This is the fixed core of an outrunner motor for a drone. Heights are from the flat arm that it stands on. Four M3 screws come up through the arm on a 19 mm circle and reach 4 mm above it. The base holds two 5 x 11 x 5 mm ball bearings, at 1 to 6 mm and 16.5 to 21.5 mm, and a wound stator with a 14 mm bore, whose core stands from 6.5 to 21.5 mm and whose windings reach 1.8 mm lower. A 37 mm ring turns round the stator, down to 5.5 mm. The propeller pulls the shaft up with 27 N, which reaches the base through the lower bearing; the torque is 0.42 N m. The windings need cooling air. Their three leads, each 2.3 mm thick and 7.1 mm wide side by side, run out under the ring and along the arm toward the drone's middle. 8,000 a year.

Everything that matters is round and on one axis, so I turn the base from 6061-T6 bar, then mill and drill the flange. It is anodised with bearing seats and threads masked.

The seats are bored 0.012 mm under the bearings' 11 mm for a light press. Between them the bore narrows to 9.6 mm. The lower bearing pushes up against that shoulder, so thrust doesn't rely on the press fit. Outside, the tube is 13.96 mm, leaving a thin glue gap in the stator, and a 15.4 mm step sets the stator's height.

The flange is 30 mm across and 4 mm thick. It gives the screws their full 4 mm of thread and stays 1.5 mm under the turning ring. Four vents, 7.5 mm wide and open at the rim, let air up into the windings and leave four lugs for the screws. The vent that faces the drone's middle also lets the three leads out, with 0.2 mm to spare on each side; the 1.5 mm under the ring would be too low for them.

The model, in build123d:

```python
"""Motor base."""

from build123d import *

MOTOR_PCD = 19
BASE_D, BASE_T, VENT_W, VENT_R, VENT_FROM = 30, 4, 7.5, 3, 9
TUBE_D, SHOULDER_D, TUBE_BORE = 14, 15.4, 9.6
BEARING_D = 11
BEARING_W = 5
BEARING_Z = 1
STATOR_H = 15
STATOR_Z = 6.5
STATOR_TOP = STATOR_Z + STATOR_H
BEARING_PRESS = 0.012
GLUE_GAP = 0.04
EDGE = 0.3


def turned(profile):
    """A body of revolution about z from (radius, z) corners."""
    with BuildPart(mode=Mode.PRIVATE) as body:
        with BuildSketch(Plane.XZ):
            with BuildLine():
                Polyline(profile, close=True)
            make_face()
        revolve(axis=Axis.Z)
    return body.part


seat, bore, tube, lead = (BEARING_D - BEARING_PRESS) / 2, TUBE_BORE / 2, TUBE_D / 2 - GLUE_GAP / 2, EDGE
lower, upper = BEARING_Z + BEARING_W, STATOR_TOP - BEARING_W
with BuildPart() as base:
    add(turned([(seat + lead, 0), (BASE_D / 2 - EDGE, 0), (BASE_D / 2, EDGE), (BASE_D / 2, BASE_T - EDGE), (BASE_D / 2 - EDGE, BASE_T), (SHOULDER_D / 2, BASE_T),
                (SHOULDER_D / 2, STATOR_Z), (tube, STATOR_Z), (tube, STATOR_TOP - lead), (tube - lead, STATOR_TOP), (seat + lead, STATOR_TOP), (seat, STATOR_TOP - lead),
                (seat, upper), (bore, upper), (bore, lower), (seat, lower), (seat, lead)]))
    with BuildSketch():
        with PolarLocations(VENT_FROM + BASE_D / 4, 4):
            RectangleRounded(BASE_D / 2, VENT_W, VENT_R)
        with PolarLocations(MOTOR_PCD / 2, 4, 45):
            Circle(1.5)
    extrude(amount=BASE_T, mode=Mode.SUBTRACT)

result = base.part
```
